Design the front half of a two-part piston for a 32 mm air cylinder at 10 bar. It carries the seal and a magnet and joins the rod. A rear half closes it from behind. Datum: the floor of the rear half's recess, heights toward the rod's tip.

- Rear half: recess 24 H8, with its rim at 1.35 mm.
- Seal: 24 mm inside, 32 outside, 3 wide, resting on that rim; it can't be stretched over the piston.
- Magnet: rigid ring 22 x 15 x 3 mm, bonded in.
- Rod: 11.97 mm, from the front, with an O-ring groove 1.0 to 2.85 mm from its end. An M6 screw from behind clamps everything.
- Front stop face at 6.2 mm. It lands on a soft ring 14 to 22 mm across; in an overload it meets a metal face that starts at 25.5 mm diameter.
- A guide ring on the rear half keeps metal off the bore if this part stays under 31.6 mm.
- Stops press on the front face with up to 3.5 kN and put 2.7 kN into the joint with the rod. 3,000 a year.

The seal and the magnet must both go on from behind, so the part is a plain hub with a flange at its front. It is turned from 6061-T6 bar, and the magnet's pocket is milled into the hub's end.

The hub is 23.97 mm across, which centres it in the recess. The flange starts at 4.5 mm, leaving 3.15 mm for the 3 mm seal. It is 1.7 mm thick at the root; 10 bar on its 3.7 mm overhang bends it by 3 x 1 x 3.7² / 1.7² = 14 MPa. The front face falls back 0.25 mm beyond 27 mm diameter, so an overload lands near the root and not on the rim.

The rod's socket is 4.5 mm deep, with a 20 degree cone that squeezes the O-ring in. Its 1.7 mm floor is what the screw clamps. Beside the pocket the two hub walls total 125 mm², so 3.5 kN from the stop gives 28 MPa.

CAD program (CadQuery, mm):

```python
"""Piston. The front half: hub for the seal, flange, pocket for the magnet. The hub's end is z = 0; the rod's socket opens to +z."""

import math
import cadquery as cq

STROKE = 30.0
ROD_D = 12.0
BODY_L = 74.5
CAP_L = 14.0
BARREL_L = BODY_L - 2 * CAP_L
LEAD_IN = 0.3  # chamfer at the mouth of a seat and at the end of what enters it
SEAL_LEAD_ANGLE = 20.0  # of the cones that the small seals are pushed over
SEAL_LEAD_SLOPE = math.tan(math.radians(SEAL_LEAD_ANGLE))
SPIGOT_L = 2.0
STAND_OFF = 1.25  # proud of the spigot
PISTON_D = 31.4
PISTON_L = BARREL_L - STROKE - 2 * (SPIGOT_L + STAND_OFF)
PISTON_SEAL_ID = 24.0
PISTON_SEAL_W = 3.0
GUIDE_W = 3.0
SIDE_PLAY = 0.15  # of the rings in their grooves
GUIDE_LIP_L = 1.0
PISTON_RIB = 1.0  # between guide ring and seal
BACK_L = GUIDE_LIP_L + GUIDE_W + SIDE_PLAY + PISTON_RIB
BACK_FLOOR = 3.8  # under the H8 recess that centres the back on the hub
FRONT_L = PISTON_L - BACK_FLOOR
HUB_D, HUB_LEAD_L = PISTON_SEAL_ID - 0.03, 0.6
HUB_L = BACK_L - BACK_FLOOR + PISTON_SEAL_W + SIDE_PLAY
LAND_D, FLANGE_RELIEF = 27.0, 0.25  # in an overload the cap meets the face at the flange's root, never at its rim
SOCKET_DEPTH, SOCKET_LEAD_L = 4.5, 1.3
SOCKET_FLARE = SOCKET_LEAD_L * SEAL_LEAD_SLOPE
MAGNET_ID, MAGNET_OD, MAGNET_W = 15.0, 22.0, 3.0
MAGNET_PLAY = 0.1  # for the adhesive
POCKET_ID, POCKET_OD, POCKET_DEPTH = MAGNET_ID - MAGNET_PLAY, MAGNET_OD + 2 * MAGNET_PLAY, MAGNET_W + MAGNET_PLAY
LOCK_CLEAR_D = 6.6

r, hub, rim_top, floor = PISTON_D / 2, HUB_D / 2, FRONT_L - FLANGE_RELIEF, FRONT_L - SOCKET_DEPTH
piston = (
    cq.Workplane("XZ")
    .polyline([(LOCK_CLEAR_D / 2, 0), (hub - HUB_LEAD_L * SEAL_LEAD_SLOPE, 0), (hub, HUB_LEAD_L), (hub, HUB_L), (r, HUB_L),
               (r, rim_top - LEAD_IN), (r - LEAD_IN, rim_top), (LAND_D / 2, FRONT_L), (ROD_D / 2 + SOCKET_FLARE, FRONT_L),
               (ROD_D / 2, FRONT_L - SOCKET_LEAD_L), (ROD_D / 2, floor), (LOCK_CLEAR_D / 2, floor)])
    .close()
    .revolve(360, (0, 0, 0), (0, 1, 0))
)
pocket = (
    cq.Workplane("XZ")
    .polyline([(POCKET_ID / 2 - LEAD_IN, 0), (POCKET_OD / 2, 0), (POCKET_OD / 2, POCKET_DEPTH), (POCKET_ID / 2, POCKET_DEPTH),
               (POCKET_ID / 2, LEAD_IN)])
    .close()
    .revolve(360, (0, 0, 0), (0, 1, 0))
)

result = piston.cut(pocket)
```
